A satellite antenna on a mower needs a conducting surface beneath it, to screen it from signals reflected off the ground. The antenna is 90 mm across. Measured from its centre, it has a stub 8 mm in diameter for its leads, pointing down, and three M3 threads at radius 30 mm, at 60, 180 and 300 degrees.

It is mounted in a round plastic dish with a flat floor, 120 mm across, which has matching screw holes and a 12 mm hole in the middle. The screws come from below and clamp everything together. A dome closes the space, so there is no rain, but it can sweat. Nothing loads the part beyond the screws. Make 1,000 a year.

The wider the conducting surface, the better it screens, so I nearly fill the dish: 116 mm in a floor of 120, which leaves 2 mm all round for fitting. The sheet then reaches 13 mm past the antenna's edge.

Aluminium 5052 conducts well and doesn't rust if the dome sweats. At 1.5 mm it stays flat under three screws. A 12 mm hole in the middle matches the dish and clears the stub by 2 mm, and the screw holes are 3.4 mm.

It is a flat disc with four holes, so it is laser cut and tumbled, with no bend and no coating.

CAD program (FreeCAD, mm):

```python
"""Ground plane."""

import math

import FreeCAD as App
import Part
from FreeCAD import Vector


def polar(r, degrees):
    return r * math.cos(math.radians(degrees)), r * math.sin(math.radians(degrees))


GROUND_PLANE = (116, 12, 1.5)  # diameter, bore, sheet
ANTENNA_SCREWS = [polar(30, a) for a in (60, 180, 300)]


def rod(d, z0, z1, x=0, y=0):
    """A cylinder along z at x, y."""
    return Part.makeCylinder(d / 2, z1 - z0, Vector(x, y, z0))


def make_ground_plane():
    d, bore, sheet = GROUND_PLANE
    plane = rod(d, 0, sheet)
    plane = plane.cut(rod(bore, -1, 3))
    for x, y in ANTENNA_SCREWS:
        plane = plane.cut(rod(3.4, -1, 3, x, y))
    return plane


result = make_ground_plane()
Part.show(result)
```
